- Closes the opening by which a cable harness enters a hollow robot arm from below, and carries the harness's gland.
- The opening is 122 mm long and 72 mm wide. Its centre is the datum, with x along the length.
- The flat seat round it has M6 threads at x ±75, y ±32. It runs from x -90 to 120 and y ±48.
- An earth terminal needs the seat free from x 95 onward.
- The bought gland has an M40 x 1.5 thread and a nut 50 mm across flats.
- Load: only the weight and flexing of five cables.
- Surroundings: indoor air with occasional spray.
- One for each of 300 robots a year.

Five light cables ask little strength of this cover. A 3 mm S235 sheet is stiff enough to clamp the gland between its body and its nut. It is cut by laser in one pass, tumbled to take off sharp edges that could hurt cables or hands, and zinc-plated against spray.

The outline is 174 x 92 mm. It overlaps the opening by 26 mm at the ends and 10 mm at the sides, and ends at x 87, clear of the earth terminal.

One 40.5 mm hole in the middle takes the M40 gland. The nut is about 58 mm over its corners, so it fits inside the 72 mm opening. Four 7 mm holes give the M6 screws 1 mm of play, which is enough because nothing has to be located precisely. The corners are rounded to 8 mm.

The part in CadQuery (millimetres):

```python
"""Gland plate, drawn in the arm's x and y: the centre of the opening, which is the brief's datum, lies at x 215, y 0. The face at z 3 goes against the seat."""

import cadquery as cq

BELLY_X = 215  # where the harness enters, through a gland in a plate
COVER = 3

result = (
    cq.Workplane("XY", origin=(BELLY_X, 0, 0))
    .rect(174, 92)
    .extrude(COVER)
    .edges("|Z")
    .fillet(8)
    .cut(cq.Workplane("XY", origin=(BELLY_X, 0, 0)).circle(40.5 / 2).extrude(COVER))
    .cut(cq.Workplane("XY", origin=(BELLY_X, 0, 0)).rarray(150, 64, 2, 2).circle(7 / 2).extrude(COVER))
)
```
